The video processor of a small drone gives off 2.5 W inside a closed body, and needs a cooler of its own. In flight, air passes over its board from front to rear.

Interfaces, from the processor's centre (x across, y to the rear, mm):
- The processor is 24 × 24 and stands 3 above the board. A soft thermal pad fills 1 mm above it, so the cooler's underside lies 4 above the board.
- M2 screws come up through the board at (±15.5, ±9).
- Plugs are pushed on from above at (27, 3) and (19, -17), and from the rear at (18, 19) and (0, 19). They must stay free. The one at (27, 3) is 8.5 wide in x.
- Small parts fill the board round the processor, so the cooler may touch the board only at its screws.

Quantity: 3,000 a year. The air is at 40 °C at most.

Fins that run with the air have one section from end to end, so this is an extrusion, in 6063-T6, sawn to 28 mm. The plate is 36 mm wide and 1.5 mm thick: it reaches past the screws and stops short of the plugs.

Six fins, 1 mm thick at 5 mm pitch, stand 7.5 mm above the plate. Fins and upper face give about 3,500 mm². In moving air, at some 25 W/m²K, 2.5 W then warms the cooler by 2.5 / (25 × 0.0035) = 29 K, to about 70 °C on the hottest day.

The 4 mm gap below comes from the profile too: two rails, 5 mm wide, run along its edges. One milling set-up cuts them down to four round feet, 4 mm across, and taps these M2. So the board's small parts stay clear, and the screws pull on solid metal right above the board.

CAD program (CadQuery, mm):

```python
"""Heat spreader. Covers the processor, on four feet that are milled out of the rails; the fins run fore and aft, with the air. z = 0 is the plate's underside, 4 above the board."""

import cadquery as cq

SIDES = (-1, 1)
SINK_GAP = 4
SINK_W, SINK_L, SINK_T, SINK_H, FIN_T, FIN_PITCH, FINS, SINK_FOOT = 36, 28, 1.5, 9, 1, 5, 6, 4
SINK_SCREWS = [(a * 15.5, b * 9) for a in SIDES for b in SIDES]

sink = (
    cq.Workplane("XY")
    .box(SINK_W, SINK_L, SINK_T, centered=(True, True, False))
    # fins
    .rarray(FIN_PITCH, 1, FINS, 1)
    .rect(FIN_T, SINK_L)
    .extrude(SINK_H)
    # feet
    .pushPoints(SINK_SCREWS)
    .circle(SINK_FOOT / 2)
    .extrude(-SINK_GAP)
    # screw holes, through feet and plate
    .pushPoints(SINK_SCREWS)
    .circle(1)
    .extrude(SINK_GAP, both=True, combine="cut")
)

result = sink
```
